In the turntable of a desktop robot arm, this part holds the platform up from the bearing ring below and turns with both. The two neighbours are 73 mm across and are drawn together by four M3 screws, evenly spaced on a 64 mm circle about the turning axis. Inside stand fixed bushes whose flanges reach 30 mm from that axis, and their screw heads rise 2.65 mm above the bearing ring; the turning parts can shift 0.25 mm toward any bush, and nothing may touch. The joint carries the arm's weight and tipping load, up to 4 N at one side of the rim. It runs dry and indoors, and 300 are made a year.

The part needs height over the screw heads and a bore clear of the flanges. A ring of 3 mm acrylic leaves 0.35 mm above the heads and comes straight off the laser.

The bore is 61 mm, which is 0.5 mm outside the flanges. When the turntable has shifted 0.25 mm, half of that remains.

A closed 3.2 mm hole at 32 mm radius would start at 30.4 mm, just inside the bore's edge at 30.5 mm, so it can't have a wall there. The screws therefore pass through four notches that open into the bore. Outside each notch 2.9 mm of acrylic remains. The load is pressed straight through the ring, so the open notches don't weaken the joint.

The model, in FreeCAD:

```python
"""Spacer ring. It makes room for the screw heads under the platform; the ring screws pass through notches in its bore"""

import FreeCAD as App
import Part
from FreeCAD import Vector

T = 3  # cast acrylic sheet, picked to measure 2.9 to 3.05
CLEAR_D = 3.2  # M3 passes
DISC_D = 73
RING_SCREWS = 4
RING_SCREW_PCD = 64
SPACER_BORE = 61  # clears the flanges

ring = Part.makeCylinder(DISC_D / 2, T)
ring = ring.cut(Part.makeCylinder(SPACER_BORE / 2, T))

# each slot spans the bore and notches it at both ends
x = RING_SCREW_PCD / 2
r = CLEAR_D / 2
slot_wire = Part.Wire([
    Part.LineSegment(Vector(-x, -r, 0), Vector(x, -r, 0)).toShape(),
    Part.Arc(Vector(x, -r, 0), Vector(x + r, 0, 0), Vector(x, r, 0)).toShape(),
    Part.LineSegment(Vector(x, r, 0), Vector(-x, r, 0)).toShape(),
    Part.Arc(Vector(-x, r, 0), Vector(-x - r, 0, 0), Vector(-x, -r, 0)).toShape(),
])
slot = Part.Face(slot_wire).extrude(Vector(0, 0, T))
for i in range(RING_SCREWS // 2):
    ring = ring.cut(slot.rotated(Vector(0, 0, 0), Vector(0, 0, 1), i * 360 / RING_SCREWS))

result = ring
Part.show(result)
```
